This part centres a rotary table's platen and stops it lifting. The platen rests on a ring near its rim and is driven there too, so no torque comes through the middle.

Depths are from the platen's underside. The platen offers a 76 mm recess 9 mm deep, six M10 threads on a 124 mm circle, and a flat seat 152 mm across. The head begins at 34 mm. Its bronze bush, honed to your journal at about 100 mm with 0.02 mm of play, runs from 35 to 123 mm. The head ends at 126 mm. Below it come a 6 mm thrust ring on the journal, with 0.05 mm of play, and a cap with a 53.9 mm spigot and four M8 screws on a 76 mm circle. Work up to 36 mm thick passes through.

Side load is 4 kN. A 2.5 kN lift at the platen's edge pulls with 2.5 × 398 / 198 = 5 kN. Hand-turned and oiled. 40 a year.

Everything that must run true is set from this journal, so it has to be hard, round and lasting. I turn the spindle from thick-walled 31CrMoV9 tube and nitride it, which distorts little, then grind journal and spigot.

The journal is 99.98 mm and ends 132.05 mm below the platen. That is 6.05 mm past the head: the thrust ring plus its 0.05 mm of play.

A flange 146 mm across and 12 mm thick sits on the platen, centred by a 75.98 mm spigot 8 mm long. Six M10 screws share the 5 kN pull, about 0.8 kN each. Their heads end at 22 mm, well above the head's top at 34 mm.

The bore is 54 mm. It takes the cap's spigot, passes the work, and leaves a 23 mm wall for the four M8 threads. Those holes end in blunt points, with no sharp corner in the nitrided steel. Reliefs at both ground shoulders let the grinding wheel run out.

CAD program (OpenSCAD, mm):

```openscad
// Spindle. z = 0 is the flange's face on the platen.

$fn = 240;
eps = 0.01;

SNUG = 0.02;  // locating play, off the shaft
END_PLAY = 0.05;
COARSE = 1.25;  // M8
CLEAR = 11;  // M10
TAP_DEPTH = 17;  // M8, blind holes
UNDERCUT_W = 2.5;
UNDERCUT_DEPTH = 0.6;
UNDERCUT_R = 0.5;
BOSS_END = -62;
SEAT_Z = 64;
SPINDLE_D = 100;
SPINDLE_BORE = 54;
SPINDLE_FLANGE_D = 146;
SPINDLE_FLANGE_T = 12;
SPINDLE_SPIGOT_D = 76;
SPINDLE_SPIGOT_L = 8;
SPINDLE_SCREW_R = 62;
SPINDLE_PLAY = 0.02;  // in the bush that is honed to it
CAP_SCREW_R = 38;
THRUST_RING_T = 6;
SPINDLE_END = BOSS_END - END_PLAY - THRUST_RING_T;

module circle_of(r, count, z = 0, start = 0) {
    for (k = [0:count - 1])
        rotate([0, 0, start + 360 * k / count])
            translate([r, 0, z])
                children();
}

// Section of a turned rod; its outer edges are broken.
module ring(outer, z0, z1, edge = 0.5) {
    r = outer / 2;
    polygon([[0, z0], [r - edge, z0], [r, z0 + edge], [r, z1 - edge], [r - edge, z1], [0, z1]]);
}

// Section of a bore along z with both mouths broken.
module bore_through(d, z0, z1, edge = 0.5) {
    r = d / 2;
    polygon([
        [-eps, z0 - eps], [r + edge + eps, z0 - eps], [r, z0 + edge],
        [r, z1 - edge], [r + edge + eps, z1 + eps], [-eps, z1 + eps]
    ]);
}

// Run-out for the grinding wheel, on that side of a shoulder.
module undercut(d, shoulder, side) {
    floor_r = d / 2 - UNDERCUT_DEPTH;
    over = d / 2 + UNDERCUT_DEPTH;
    ramp = UNDERCUT_DEPTH / tan(20);
    polygon(concat(
        [[over, shoulder]],
        [for (a = [0:10:90])
            [floor_r + UNDERCUT_R * (1 - sin(a)), shoulder + side * UNDERCUT_R * (1 - cos(a))]],
        [[floor_r, shoulder + side * (UNDERCUT_W - ramp)],
         [over, shoulder + side * (UNDERCUT_W + ramp)]]
    ));
}

// A hole that runs down from z = 0.
module drill(d, depth) {
    translate([0, 0, -depth - eps])
        cylinder(d = d, h = depth + 2 * eps);
}

function core_size(d, pitch) = round(10 * (d - pitch)) / 10;

// A tapped hole in a hardened piece, where the tap's lead and the drill's point leave no sharp corner.
module pointed_tap(d) {
    core = core_size(d, COARSE) / 2;
    floor_z = -TAP_DEPTH - 3 * COARSE;
    rotate_extrude()
        polygon([
            [0, eps], [d / 2, eps], [d / 2, -TAP_DEPTH], [core, -TAP_DEPTH - COARSE],
            [core, floor_z], [0, floor_z - core * tan(20)]
        ]);
}

end = SPINDLE_END - SEAT_Z;

difference() {
    rotate_extrude()
        difference() {
            union() {
                ring(SPINDLE_D - SPINDLE_PLAY, end, -1, 1);
                ring(SPINDLE_FLANGE_D, -SPINDLE_FLANGE_T, 0);
                ring(SPINDLE_SPIGOT_D - SNUG, -2, SPINDLE_SPIGOT_L, 1);
            }
            bore_through(SPINDLE_BORE, end, SPINDLE_SPIGOT_L);
            undercut(SPINDLE_D, -SPINDLE_FLANGE_T, -1);
            undercut(SPINDLE_SPIGOT_D, 0, 1);
        }
    circle_of(SPINDLE_SCREW_R, 6, start = 15)
        drill(CLEAR, SPINDLE_FLANGE_T);
    circle_of(CAP_SCREW_R, 4, z = end)
        rotate([180, 0, 0])
            pointed_tap(8);
}
```
